A small vibrating drive needs at least 1.2 kg added behind its base to take up the recoil. The weight hangs between two upright plates, 38 mm apart and 21 mm long from its front face, the datum for x. Each plate offers a slot for two M6 screws at x = 10.5, 45 and 61 mm above the weight's underside.

On its rear face it carries a stack of tuning plates, 84 x 48 mm, held by two M6 screws 50 mm apart that enter up to 20 mm. A clip for the magnet's lead goes on one side, behind the plates, with an M5 screw. The shaking force of weight and tuning plates together stays below 300 N at 100 Hz. The shop makes 60 a year.

Steel gives the mass in the least room: a block 44 mm long, 50 wide and 90 high, with its front 22 mm narrowed to 38. That is 174 cm³, or just over 1.3 kg. It is sawn from flat bar, and only the neck needs milling.

The neck fits between the uprights and runs 1 mm past their ends, so the wide part never touches them. Behind them nothing holds the width to 38, and the full 50 mm adds mass and backs the 48 mm tuning plates.

Each flank has two M6 threads, 11 mm deep, so the threads from the two sides stay apart in the 38 mm neck. The rear face has two M6 threads 22 mm deep, 20 and 70 mm up, enough for the longest reach of the tuning screws. One M5 thread on the side of the wide part takes the lead's clip. The block is zinc plated, so no paint creeps in the joints.

The part in CadQuery (millimetres):

```python
"""Counterweight."""

import math
import cadquery as cq

BASE_W = 38
LINEAR_ENDS = (-96, 98)
WEIGHT_CLIP = (131, 28)
WEIGHT_L, WEIGHT_NECK, WEIGHT_W, WEIGHT_Z, WEIGHT_H = 44, 22, 50, 4, 90
WEIGHT_SCREW_X = 108.5
WEIGHT_SCREW_Z = (49, 65)
TRIM_PITCH = 50
PITCH = {3: 0.5, 4: 0.7, 5: 0.8, 6: 1, 8: 1.25, 10: 1.5, 12: 1.75, 16: 2}
CLIP_REACH = {7: 12, 4: 11}
DRILL_POINT, TAP_RUN_OUT = 118, 3  # degrees, pitches
FRONT = (0, -1, 0)
LEFT = (-1, 0, 0)
SIDES = (-1, 1)


def tapped(at, along, m, depth):
    r, core = m / 2, (m - PITCH[m]) / 2
    floor = depth + TAP_RUN_OUT * PITCH[m]
    tip = floor + core / math.tan(math.radians(DRILL_POINT / 2))
    hole = (
        cq.Workplane("XZ")
        .polyline([(0, 0), (r, 0), (r, depth), (core, depth), (core, floor), (0, tip)])
        .close()
        .revolve(360, (0, 0, 0), (0, 1, 0))
    )
    return hole.val().moved(cq.Plane(origin=at, normal=along).location)


def drill(part, bores):
    """Cuts the holes into the part that is being built."""
    for bore in bores:
        part = part.cut(bore)
    return part


WEIGHT_SIDE_BORES = [tapped((WEIGHT_SCREW_X - LINEAR_ENDS[1], s * BASE_W / 2, z - WEIGHT_Z), (0, -s, 0), 6, 11) for z in WEIGHT_SCREW_Z for s in SIDES]
WEIGHT_END_BORES = [tapped((WEIGHT_L, 0, (WEIGHT_H + s * TRIM_PITCH) / 2), LEFT, 6, 22) for s in SIDES]
WEIGHT_CLIP_BORE = tapped((WEIGHT_CLIP[0] - LINEAR_ENDS[1], WEIGHT_W / 2, WEIGHT_CLIP[1] + CLIP_REACH[7] - WEIGHT_Z), FRONT, 5, 8)

forward = (False, True, False)
weight = (
    cq.Workplane("XY")
    .box(WEIGHT_NECK, BASE_W, WEIGHT_H, centered=forward)
    .union(
        cq.Workplane("XY", origin=(WEIGHT_NECK, 0, 0))
        .box(WEIGHT_L - WEIGHT_NECK, WEIGHT_W, WEIGHT_H, centered=forward)
    )
)
weight = drill(weight, WEIGHT_SIDE_BORES + WEIGHT_END_BORES + [WEIGHT_CLIP_BORE])

result = weight
```
